A 3.9 g lithium pouch hangs under the flat, bare face of a circuit board in a small quadcopter, and this part has to hold it there through flips and hard landings without a hard edge against the foil. The pouch's upper face is 17 x 18 mm with its edges rounded by 1 mm; from the board down to the housing's floor there is 9.1 mm for the 7 mm thick pouch, which needs 1 mm left free to swell. At full throttle the pouch pulls down with about 0.07 N, and 100,000 craft are built a year.

Soft support and a hold on both faces come together in foam strip with adhesive on each side, cut on a steel-rule die.

The pad is 1.0 mm thick. With the 7 mm pouch that leaves 1.1 mm above the housing's floor, just over the 1 mm asked for.

At 15.5 x 16 mm it covers the pouch's flat upper face, 15 x 16 mm, but for the corners. The pull of 0.07 N over about 240 mm² is only about 0.3 kPa; hard landings load it far more and need a test. The corners are rounded by 1 mm, since a sharp corner is where a pad starts to peel.

CAD program (build123d, mm):

```python
"""Cell pad."""

from build123d import *

PAD_W, PAD_L, PAD_T, PAD_CORNER = 15.5, 16, 1, 1  # over it the board is flat and bare

with BuildPart() as pad:
    with BuildSketch():
        RectangleRounded(PAD_W, PAD_L, PAD_CORNER)
    extrude(amount=PAD_T)

result = pad.part
```
